- Closes the rear of a 30 mm air cylinder and carries the rubber ring on which the piston lands.
- Datum: the inner face of the retaining ring that holds the plug.
- Seat: 31 mm bore, ending 2.4 to 2.6 mm forward in a step to 30.6 mm.
- The retaining ring is open to 27.6 mm inside. Behind it, 1.5 mm from the datum, lies the face that the gripper is mounted on.
- Rubber ring: 24 mm outside, 17 inside, 2 thick. It needs room to bulge, and must stand 0.9 mm proud, so that the piston meets a solid stop after that.
- Piston: a hub on its face, 12 mm across and 1 mm long, enters the rubber ring's hole.
- Loads: 6 bar, or 453 N; landings of up to 2,000 N by estimate.
- 1,000 a year.

Between retaining ring and step there is room for a 2.5 mm disc. The rubber's seat, 1.1 mm deep, would leave only 1.4 mm of metal behind it to take the landings. So a hub, 26 mm across, stands 1 mm back through the retaining ring's opening. That makes 2.4 mm behind the rubber, and still leaves 0.5 mm to the mounting face. The hub can't be wider: the retaining ring, 2.2 mm wide, is squeezed in through the 31 mm bore, and is open to only 26.6 mm there.

The seat is 27 mm across for the 24 mm rubber, which can bulge outward there and into its own hole, round the piston's hub. Even if the rubber lies against the seat's wall, its hole clears that hub by 1 mm. The rim around the seat is the solid stop, so the squeezed rubber must fit below it. It measures 451 mm³. With the piston on the rim, a 25 mm seat would have 540 mm³ less 113 for the hub, or 427: the piston would stop on trapped rubber some 0.05 mm short of the rim, and squeeze it out over the edge. A 26 mm seat would have 471 mm³: only 4% to spare, where the thickness of sheet rubber alone can vary by 10%. At 27 mm there are 630 less 113, or 517 mm³, which also takes the 496 mm³ of a ring 10% too thick.

The rim still meets the piston's flat face from 27.6 to 29.3 mm across, on 76 mm²: 26 MPa at 2,000 N. The seat's outermost 0.5 mm lies outside the hub, with 1.4 mm of metal behind it. There 2,000 N make 24.5 N per mm of the hub's edge, at most 2.5 mm from where the retaining ring is held. That bends the metal with 190 MPa at most, and 7075-T6 yields at some 500.

The wall holds the rubber later than in a 25 mm seat, where its give at full speed is put at 0.6 mm. The give can thus be larger, and must be measured on the first ones.

An O-ring, 29 x 1, lies in a groove 29.4 mm across and 1.3 wide, squeezed by 20%. The front edge is chamfered to match the step in the bore.

With so little thickness I choose 7075-T6 for its strength. It is turned, with rim, groove and seat in the first chucking, and anodised.

The part in FreeCAD (millimetres):

```python
"""Plug. The shock pad lies in its inner face, whose rim is the piston's solid stop."""

import FreeCAD as App
import Part
from FreeCAD import Vector

LEAD = 0.3  # chamfer at the hub's edge and the mouth of the shock pad's seat
SEAT_D = 31  # of the plug
RELIEF_D = 30.6
PLUG_T, PLUG_PLAY, PLUG_HUB_D, PLUG_HUB_L = 2.5, 0.06, 26, 1  # the hub backs the shock pad, and lets the retaining ring past as it is squeezed in
PLUG_GROOVE_D = 29.4
PLUG_GROOVE_W = 1.3
SHOCK_T = 2
SHOCK_SEAT_D = 27  # room for all of the squeezed rubber, so that the piston reaches the rim
SHOCK_GIVE = 0.9  # it stands so far above the plug; its give at full speed is to be measured
PLUG_LEAD = (SEAT_D - RELIEF_D) / 2
SHOCK_Z = PLUG_T + SHOCK_GIVE - SHOCK_T


def section(points):
    """A half section (radius, z) to revolve about Z."""
    corners = [Vector(x, 0, z) for x, z in points]
    return Part.Face(Part.makePolygon(corners + corners[:1]))


r, groove, land, seat = (SEAT_D - PLUG_PLAY) / 2, PLUG_GROOVE_D / 2, (PLUG_T - PLUG_GROOVE_W) / 2, SHOCK_SEAT_D / 2
plug = section([(0, -PLUG_HUB_L), (PLUG_HUB_D / 2 - LEAD, -PLUG_HUB_L), (PLUG_HUB_D / 2, LEAD - PLUG_HUB_L), (PLUG_HUB_D / 2, 0), (r, 0), (r, land), (groove, land),
                (groove, PLUG_T - land), (r, PLUG_T - land), (r, PLUG_T - PLUG_LEAD), (r - PLUG_LEAD, PLUG_T),
                (seat + LEAD, PLUG_T), (seat, PLUG_T - LEAD), (seat, SHOCK_Z), (0, SHOCK_Z)]).revolve(Vector(0, 0, 0), Vector(0, 0, 1), 360)

result = plug
Part.show(result)
```
